Design the barrel in which a jack's 12 mm pump plunger runs. Datum is the shoulder that bears on a copper washer, 16.2 mm inside, 20 mm outside and 1.5 mm thick.

Below the shoulder it screws into an M16 x 1.5 port, tapped down to 14.25 mm, with its floor at 16.5 mm. A 5 mm suction ball sits in that floor 4 mm off the axis, its top 17 mm below the shoulder. The barrel must let it lift 1.5 mm and no more. Oil has to pass freely between port and plunger.

Above the shoulder the plunger's end comes down to 7 mm, and the pump lever lands on the barrel's top at 40 mm. The plunger carries an O-ring and enters from above. The reservoir's wall is 15 mm from the axis, and a spanner must still fit. Pressure peaks at 650 bar. 4,000 a year, plus spares.

It has to be screwed in hard and taken out for new seals, so I turn it from 19 mm hexagon bar. The corners reach 11 mm from the axis, 4 mm short of the reservoir. Free-cutting steel suits the threading, drilling and reaming.

The 12 mm bore stops 4 mm above the shoulder, 3 mm below the plunger's lowest point, and a 4 mm hole carries on to the port. The thinnest wall round the bore is an 18 mm neck: 65 x (9² + 6²) / (9² − 6²) = 169 MPa.

Below the shoulder, 1.2 mm of plain 16 mm diameter centres the washer. The thread then engages over 8.8 mm. The 13 mm nose ends at 15.5 mm, so the ball meets solid metal beside the hole after lifting 1.5 mm.

The bore's mouth opens to 13.2 mm with a 60° countersink to lead the O-ring in. The outside is painted.

CAD program (CadQuery, mm):

```python
"""Pump barrel."""

from math import cos, radians, tan
import cadquery as cq

hex_edge = 0.06  # height of a hexagon's chamfer, in widths across flats
base_h = 42
washer_t = 1.5
pump_floor = 27
pump_thread = 16
barrel_af, barrel_h, barrel_neck_d, barrel_neck, barrel_collar = 19, 40, 18, 7, 3
barrel_stud, barrel_land, barrel_relief, barrel_nose_d, barrel_port, barrel_depth = 13, 1.2, 4.2, 13, 4, 36  # the land centres the washer
barrel_z = base_h + washer_t
barrel_nose = barrel_z - pump_floor - 1
plunger_d = 12


def point_len(d):
    """Length of the point of a 118 degree drill."""
    return d / 2 / tan(radians(59))


def turned(*outline):
    """A round piece from its (radius, z) outline."""
    return cq.Workplane("XZ").polyline(outline).close().revolve(360, (0, 0), (0, 1))


def hexagon(af, height):
    """A hexagon with its corners turned off at 30 degrees."""
    edge = af * hex_edge
    corner = af / 2 + edge / tan(radians(30))
    return (
        cq.Workplane("XY")
        .polygon(6, af / cos(radians(30)))
        .extrude(height)
        .intersect(turned((0, 0), (af / 2, 0), (corner, edge), (corner, height - edge), (af / 2, height), (0, height)))
    )


r, nose = pump_thread / 2, barrel_nose_d / 2
stud = turned(
    (0, 0),
    (r, 0),
    (r, -barrel_land),
    (r - 1.1, -barrel_land),
    (r - 1.1, -barrel_relief),
    (r, -barrel_relief),
    (r, 1.5 - barrel_stud),
    (nose, -barrel_stud),
    (nose, -barrel_nose),
    (0, -barrel_nose),
)

# plunger bore, countersunk at the mouth
bore_r = plunger_d / 2
bore = turned(
    (0, barrel_h),
    (bore_r + 0.6, barrel_h),
    (bore_r, barrel_h - 0.6 / tan(radians(30))),
    (bore_r, barrel_h - barrel_depth),
    (0, barrel_h - barrel_depth - point_len(plunger_d)),
)
port = cq.Workplane("XY").circle(barrel_port / 2).extrude(barrel_h, both=True)

barrel = (
    hexagon(barrel_af, barrel_h - barrel_neck)
    .translate((0, 0, barrel_neck))
    .union(cq.Workplane("XY").circle(barrel_neck_d / 2).extrude(barrel_neck))
    .union(cq.Workplane("XY").circle(barrel_af / 2).extrude(barrel_collar))
    .union(stud)
    .cut(bore)
    .cut(port)
)

result = barrel
```
